Inside a bottling cabinet, each conveyor lane stands on one short support near its end. Heights count from the deck. Below is a foot plate, 8 mm thick, held by three screws on a radius of 34 mm, whose heads are 14 mm across. Above is the lane's cross pad, its underside at 90 mm. The pad has an 11 mm hole in line with the foot's centre and is 6 mm thick there, under a recess for a screw head. Someone may push sideways on the lane with 300 N, at a height of 170 mm. Perfume can run down the support. Forty are needed a year.

A plain round bar is enough: 304 stainless, 35 mm in diameter, sawn to 82 mm, which fills the height between foot and pad. Bright bar needs no turning outside.

The sideways push is the real load. At the foot it gives 300 N x 162 mm = 49 N m, and a 35 mm bar sees about 12 MPa. A thinner bar would hold too, but this one gives the pad a broad seat and a long weld round the foot. It still leaves 9.5 mm to the foot screws' heads, enough for a key.

The lower end is welded to the foot plate. The upper end has an M10 thread, 23 mm deep. An M10 x 25 screw through the pad reaches 19 mm into it, so it tightens before it touches the bottom.

The model, in CadQuery:

```python
"""Lane post. It stands on z = 0, the foot plate's top, 8 mm above the deck; Z_DECK and Z_SIDE count from the floor."""

import cadquery as cq

PITCH = {10: 1.5}
Z_DECK = 785
Z_SIDE = 875
LEG_D = 35
LANE_FOOT_T = 8


def tap(body, d, depth):
    """Blind tapped holes: the thread at its major diameter, the core hole two pitches deeper."""
    core_d = round(d - PITCH[d], 1)
    return body.faces(">Z").workplane().cboreHole(core_d, d, depth, depth + 2 * PITCH[d])


height = Z_SIDE - Z_DECK - LANE_FOOT_T
post = cq.Workplane("XY").circle(LEG_D / 2).extrude(height)
post = tap(post, 10, 23)

result = post
```
